On each side of a transport robot, a part of the frame holds the inner end of a rocker's 16 mm pin, ends the rocker's swing and backs the front skirt; 400 are needed a year. In y forward from the drive axle and z up from the floor, the pin is at (105, 58), the base plate's top at z 32.8 as far as y 215, and from there to y 380 the part lies against the edge of a narrower spine, z 28 to 32.8; a sensor floor rests on top at z 125.5 from y 214 forward, the skirt's inside is at y 408.5 from z 60 up, and a panel connector needs a 10.2 mm hole at (372, 48). The rocker carries a 12 mm round stop, at (290, 85) when level, which must halt 4 degrees below and 3 degrees above that with up to 600 N, while the pin loads the part with up to 500 N in a knock.

Everything that this plate meets lies in one plane, so a flat laser-cut profile in 3 mm S235 does the whole job and welds to the base plate.

An arc-shaped slot about the pin's centre ends the swing. It is 14 mm wide, so the 12 mm stop runs with 1 mm on either side and touches only at the ends. There 600 N presses on 12 x 3.04 mm, 16 MPa. The pin's 500 N gives 10 MPa in its hole. That hole is finished only after the frame is welded, in line with the one for the pin's outer end, because welding would pull it out of place. The laser therefore cuts it at 15 mm, which leaves 0.5 mm all round to true it; cut at 16 mm, it would have none. The designer of the plate at the pin's outer end is asked to have that hole cut at 15 mm too.

The lower edge steps down at y 222, 7 mm past the base plate's wide part, and lies along the spine. The front edge stops 2 mm short of the skirt, so the shell goes on freely and a push soon finds support. The top edge is level at z 125.5 for the sensor floor, and slopes down to z 80 over the pin.

The part in OpenSCAD (millimetres):

```openscad
// Frame web. Holds the inner end of a rocker's pin and ends its swing; it also carries the sensor floor and backs the skirt's front.
//
// It stands on the base plate's wing and lies against the edge of its spine. It is drawn in (y, z).

$fn = 96;

T_SKIN = 1.52;
T_TOP = 3.04;
T_BASE = 4.76;
BODY_L = 820;
SKIRT_Z = 60;
INNER_Y = BODY_L / 2 - T_SKIN;
SLOT_LOW = 127;
BASE_Z = 28;
BASE_Y = [-368, 380];
BASE_TOP = BASE_Z + T_BASE;
CASTER_Y = 290;
CASTER_H = 100;
SEAT_IN = 77;
CASTER_ROOM = SEAT_IN - T_BASE;  // only sets the rear end of the base plate's wide part, which this part doesn't use
WING_Y = [CASTER_ROOM - CASTER_Y, 215];
LINER_Z = SLOT_LOW - T_SKIN;
BACKING_GAP = 2;  // from the skirt's inside to this part's front edge
PIVOT_Y = 105;
PIVOT_Z = 58;
PIN_D = 16;
PIN_SPARE = 1;  // the pin's hole is cut this much smaller, and finished to PIN_D once the frame is welded
ARM_NOSE = 30;
ARM_SWING = [-4, 3];
LIMIT_AT = [CASTER_Y, CASTER_H - ARM_NOSE / 2];
LIMIT_D = 12;
LIMIT_PLAY = 1;
EDGE_SOCKET_AT = [372, 48];
EDGE_SOCKET_HOLE = 10.2;
eps = 0.01;

// Points along an arc, without its last one, so that arcs can be chained.
function arc(centre, r, from, to, n = 48) =
    [for (i = [0 : n - 1]) let (a = from + (to - from) * i / n) centre + r * [cos(a), sin(a)]];

// A round-ended slot of width w, bent around the centre.
module arc_slot(centre, r, from, to, w) {
    polygon(concat(
        arc(centre, r + w / 2, from, to),
        arc(centre + r * [cos(to), sin(to)], w / 2, to, to + 180),
        arc(centre, r - w / 2, to, from),
        arc(centre + r * [cos(from), sin(from)], w / 2, from + 180, from + 360)
    ));
}

// A hole through the plate.
module bore(spot, d) {
    translate([spot[0], spot[1], -eps])
        cylinder(d = d, h = T_TOP + 2 * eps);
}

start = PIVOT_Y - 25;
step = WING_Y[1] + 7;
nose = INNER_Y - BACKING_GAP;
shoulder = PIVOT_Z + 22;
reach = LIMIT_AT - [PIVOT_Y, PIVOT_Z];
spare = LIMIT_PLAY / norm(reach) * 180 / PI;
aim = atan2(reach[1], reach[0]);

module web() {
    difference() {
        linear_extrude(T_TOP)
            difference() {
                polygon([
                    [start, BASE_TOP], [step, BASE_TOP], [step, BASE_Z], [BASE_Y[1], BASE_Z],
                    [nose, SKIRT_Z], [nose, LINER_Z - 12], [nose - 6, LINER_Z],
                    [step, LINER_Z], [PIVOT_Y + 25, shoulder], [start, shoulder]
                ]);
                arc_slot([PIVOT_Y, PIVOT_Z], norm(reach),
                         aim + ARM_SWING[0] + spare, aim + ARM_SWING[1] - spare,
                         LIMIT_D + 2 * LIMIT_PLAY);
            }
        bore([PIVOT_Y, PIVOT_Z], PIN_D - PIN_SPARE);
        bore(EDGE_SOCKET_AT, EDGE_SOCKET_HOLE);
    }
}

web();
```
